The arm of an inspection robot is worked by 36 ropes in conduits. At the arm's root the conduits end and the ropes run on alone. Design the part that holds all 36 conduit ends inside the root tube.
- Tube: bored 47.2 mm from its end, down to a ledge where the bore narrows to 44.8 mm. The ledge lies 17.5 mm inside the end.
- Four M2 countersunk screws come through the tube 2.5 mm before the ledge, at 45° to the main axes.
- Conduits: 4.5 mm outside. Their 2.9 mm liners run on through the part.
- Through the middle: a cable sleeve of 12 mm. An earth lead needs an M3 screw beside it.
- Push towards the ledge: 750 N from any one conduit, or 1.15 kN when the screws that pull its rope are freshly greased; 6.5 kN from all.
- Five a year, indoor use.

Thirty-six conduits do not fit on one circle: on 40 mm they would stand 3.5 mm apart and are 4.5 mm thick. I set them alternately on circles of 40 and 30 mm, 18 on each. The thinnest web, on the inner circle, is then 0.6 mm.

Each seat is 4.6 mm across and 4 mm deep in a 7 mm floor; a 3.1 mm hole takes the liner on. One conduit at 1.15 kN bears about 140 MPa on its seat. With webs this thin I want a strong alloy, so it is 7075, turned from bar, with the seats drilled on the mill and their floors milled flat. Anodising protects the seats from the steel conduits. It also insulates, and the earth lead must reach the tube through the disc: so the face under its lug and the rim's outside and end are masked and stay bare, as the tube's seat does.

A rim 5 mm high reaches forward from the floor to the tube's ledge. All the push goes through its end: 6500/148 mm² = 44 MPa. The M2 screws thread into this rim and only keep the disc from backing out. The earth screw's M3 thread lies 10.5 mm from the centre.

The model, in build123d:

```python
"""Root disc. Seats the 36 conduits, on two circles, in the root's rear end; their liners run on through it.
z points into the tube, whose end lies at z = 1.5 and whose ledge lies at z = 19."""

from math import cos, radians, sin
from build123d import *

RETRACTORS = 36
CONDUIT_D = 4.5
LINER_D = 2.9
SEAT_BORE = 47.2
LEDGE_Z, DISC_SCREW_Z = 19, 16.5  # the tube's ledge, and the M2 screws
DISC_ROOM = 43.8
DISC_EDGE = 0.15
DISC_SCREW_ANGLES = (45, 135, 225, 315)
ROPE_CIRCLE = 40
FLOOR_FILLET = 0.5
ROOT_BOND_R = 10.5
DOWN = (Align.CENTER, Align.CENTER, Align.MAX)


def polar(r, angle):
    return r * cos(radians(angle)), r * sin(radians(angle))


def facing(x, y, z, way):
    """The place of a hole or screw whose mouth or head looks along way."""
    return Plane((x, y, z), z_dir=way).location


def radial(r, angle, z):
    return facing(*polar(r, angle), z, (*polar(1, angle), 0))


def plain(d, depth):
    """A hole from each current place, down its z."""
    Cylinder(d / 2, depth, align=DOWN, mode=Mode.SUBTRACT)


DISC_R = SEAT_BORE / 2 - 0.02


def disc_section(face, back, shift=0, bore=0):
    top = LEDGE_Z + shift
    with BuildSketch(Plane.XZ) as sketch:
        Polygon((bore / 2, face), (DISC_R, face), (DISC_R, top), (DISC_ROOM / 2, top), (DISC_ROOM / 2, back), (bore / 2, back), align=None)
        chamfer(sketch.vertices().sort_by_distance((DISC_R, top, 0))[0], DISC_EDGE)
        fillet(sketch.vertices().sort_by_distance((DISC_ROOM / 2, back, 0))[0], FLOOR_FILLET)
    return sketch.sketch


def disc_screws(shift=0):
    return [radial(DISC_R, a, DISC_SCREW_Z + shift) for a in DISC_SCREW_ANGLES]


ROOT_FACE, ROOT_BACK, ROOT_SEAT, ROOT_BORE, ROOT_CIRCLES = 7, 14, 4, 12, (ROPE_CIRCLE, 30)
CONDUIT_ENDS = [polar(ROOT_CIRCLES[j % 2] / 2, 90 + j * 360 / RETRACTORS) for j in range(RETRACTORS)]

with BuildPart() as part:
    revolve(disc_section(ROOT_FACE, ROOT_BACK, bore=ROOT_BORE), Axis.Z)
    with Locations(*[facing(x, y, ROOT_FACE, (0, 0, -1)) for x, y in CONDUIT_ENDS]):
        plain(LINER_D + 0.2, ROOT_BACK - ROOT_FACE)
        plain(CONDUIT_D + 0.1, ROOT_SEAT)
    with Locations((-ROOT_BOND_R, 0, ROOT_BACK)):
        plain(3, ROOT_BACK - ROOT_FACE)
    with Locations(*disc_screws()):
        plain(2, 3)

result = part.part
```
